This part bolts a small underwater motor to its vehicle and carries the wound core and both bearings. Heights run from the mounting face, on the motor's axis.

- Bracket: four M3 screws on a 25 mm circle, at 45° to the leads, entering 4 mm.
- Bearings, bonded in: 13 × 4 mm at 2.3 to 6.3 mm; 10 × 4 mm at 31 to 35 mm. A 5 mm shaft passes through.
- Core: bore Ø12 with a flat 5.8 mm from the axis, opposite the leads, from 13 to 33 mm.
- Three 3 mm leads, 3.4 mm apart, leave sideways, flush with the face, and must reach the winding.
- Winding links fill 6.7 to 10 mm, out to radius 14.1 mm. A 2 mm joint stands opposite the leads at radius 12.5 mm, down to 2.1 mm.
- Resin is cast round core and links.
- The Ø35 rotor starts at 9.2 mm.
- Loads: 30 N axially either way, 0.49 N m. Salt water. At most 25 g.
- 2,000 a year.

At 25 g steel is out: this volume weighs about 18 g in aluminium and 52 g in steel. It is turned from 6061-T6 bar, milled and tumbled so that no burr cuts a lead, then anodised about 0.01 mm thick with only the seats masked. The bond seals these; bare threads would corrode round the screws in salt water, and M3 has room for so thin a film.

One piece holds both bearing seats. Each is 0.02 mm oversize for the bond and ends in a shoulder that takes the thrust. The tube is Ø11.96, which leaves 0.97 mm of wall round the front seat and 0.77 mm at the flat.

A cup Ø32.8 with its floor at 6.6 mm takes the links and the resin. The 1 mm fillet at the tube's root keeps about 1 mm of metal between the cup and the rear seat's corner; a sharp corner would leave under 0.6 mm.

The screw holes are blind and stop 0.8 mm below the cup, so no screw reaches the winding. A notch 3.4 mm deep takes the leads, a window behind it lets them in, and a 3 mm well takes the joint.

The model, in FreeCAD:

```python
"""Base."""

import FreeCAD as App
import Part
from FreeCAD import Vector
from math import cos, radians, sin

BODY_D = 35
BASE_L = 8.8
RIM_CHAMFER = 0.9
EDGE_BREAK = 0.1
LEAD_IN = 0.3
GLUE_LINE = 0.02
M3 = 3
M3_CORE = 2.5
DRILL_POINT = 140
MOUNT_PCD = 25
MOUNT_HOLES = 4
MOUNT_ANGLE = 45
MOUNT_SINK_D = 3.3
MOUNT_THREAD_L = 4.5
MOUNT_DRILL_L = 5.3  # blind, so that no screw reaches the winding
NOTCH_W = 13.6
NOTCH_DEPTH = 3.4
NOTCH_END = 7.6
NOTCH_R = 2
WINDOW_W, WINDOW_REACH = 13, 16.3  # way for the leads into the cup, and the gate for the resin
BEARING_W = 4
REAR_D = 13
REAR_Z = 2.3
FRONT_D = 10
SEAT_PLAY = 0.02  # for retaining compound, which seals the bare seats and leaves the bearings their clearance
CUP_D = 32.8  # room for the links
CUP_Z = 6.6
HUB_D = 14
HUB_R = 1
TUBE_D = 12
TUBE_BORE = 8
TUBE_TOP = 35
TUBE_FLAT = 0.2  # clocks the core
STAR_RADIUS = 12.5  # of the well in which the star point stands, opposite the leads
WELL_D, WELL_Z = 3, 2
FRONT_Z = TUBE_TOP - BEARING_W
CORE_Z = 13


def point_length(d):
    """Length of a drill's point."""
    return d / 2 * cos(radians(DRILL_POINT / 2)) / sin(radians(DRILL_POINT / 2))


def revolved(*points):
    """Solid of a half section of (radius, z) points, revolved about the axis."""
    corners = [Vector(radius, 0, z) for radius, z in points]
    section = Part.Face(Part.makePolygon(corners + corners[:1]))
    return section.revolve(Vector(0, 0, 0), Vector(0, 0, 1), 360)


def tapped_hole(thread_l, drill_l, sink_d):
    """Blind M3 hole that enters at z = 0, as a solid."""
    return revolved((0, 0), (sink_d / 2, 0), (M3 / 2, (sink_d - M3) / 2), (M3 / 2, thread_l), (M3_CORE / 2, thread_l),
                    (M3_CORE / 2, drill_l), (0, drill_l + point_length(M3_CORE)))


def round_corners(prism, height):
    """Round the upright edges of a prism."""
    uprights = [e for e in prism.Edges if e.BoundBox.ZLength > height / 2]
    return prism.makeFillet(NOTCH_R, uprights)


def lead_notch():
    notch = Part.makeBox(BODY_D / 2, NOTCH_W, NOTCH_DEPTH, Vector(-NOTCH_END - BODY_D / 2, -NOTCH_W / 2, 0))
    return round_corners(notch, NOTCH_DEPTH)


def lead_window():
    height = CUP_Z + HUB_R
    window = Part.makeBox(BODY_D / 2, WINDOW_W, height, Vector(-NOTCH_END - BODY_D / 2, -WINDOW_W / 2, 0))
    window = window.common(Part.makeCylinder(WINDOW_REACH, height))
    return round_corners(window, height)


def star_well():
    """The drilled well in the cup's floor, as a solid."""
    return revolved((0, WELL_Z - point_length(WELL_D)), (WELL_D / 2, WELL_Z), (WELL_D / 2, CUP_Z), (0, CUP_Z))


def make_base():
    r, hub, tube, bore = BODY_D / 2, HUB_D / 2, TUBE_D / 2 - GLUE_LINE, TUBE_BORE / 2
    rear, front, rear_floor = (REAR_D + SEAT_PLAY) / 2, (FRONT_D + SEAT_PLAY) / 2, REAR_Z + BEARING_W
    mount_hole = tapped_hole(MOUNT_THREAD_L, MOUNT_DRILL_L, MOUNT_SINK_D)
    base = revolved(
        (rear + LEAD_IN, 0), (r - RIM_CHAMFER, 0), (r, RIM_CHAMFER), (r, BASE_L - EDGE_BREAK), (r - EDGE_BREAK, BASE_L),
        (CUP_D / 2, BASE_L), (CUP_D / 2, CUP_Z), (hub, CUP_Z), (hub, CORE_Z), (tube, CORE_Z),
        (tube, TUBE_TOP - LEAD_IN), (tube - LEAD_IN, TUBE_TOP), (front + LEAD_IN, TUBE_TOP), (front, TUBE_TOP - LEAD_IN),
        (front, FRONT_Z), (bore, FRONT_Z), (bore, rear_floor + LEAD_IN), (bore + LEAD_IN, rear_floor),
        (rear, rear_floor), (rear, LEAD_IN))
    # seam on the notch's side, so that the rim's chamfer stays one face
    base = base.rotated(Vector(0, 0, 0), Vector(0, 0, 1), 180)
    bore_mouth = [e for e in base.Edges if isinstance(e.Curve, Part.Circle)
                  and abs(e.Curve.Center.z - rear_floor - LEAD_IN) < 1e-4 and abs(e.Curve.Radius - bore) < 1e-4]
    base = base.makeFillet(HUB_R, bore_mouth)
    base = base.cut(Part.makeBox(TUBE_D, TUBE_D, TUBE_TOP, Vector(tube - TUBE_FLAT, -TUBE_D / 2, CORE_Z)))
    base = base.cut(lead_notch())
    base = base.cut(lead_window())
    base = base.cut(star_well().translated(Vector(STAR_RADIUS, 0, 0)))
    mount_hole = mount_hole.translated(Vector(MOUNT_PCD / 2, 0, 0))
    for i in range(MOUNT_HOLES):
        angle = MOUNT_ANGLE + i * 360 / MOUNT_HOLES
        base = base.cut(mount_hole.rotated(Vector(0, 0, 0), Vector(0, 0, 1), angle))
    return base.removeSplitter()


result = make_base()
Part.show(result)
```
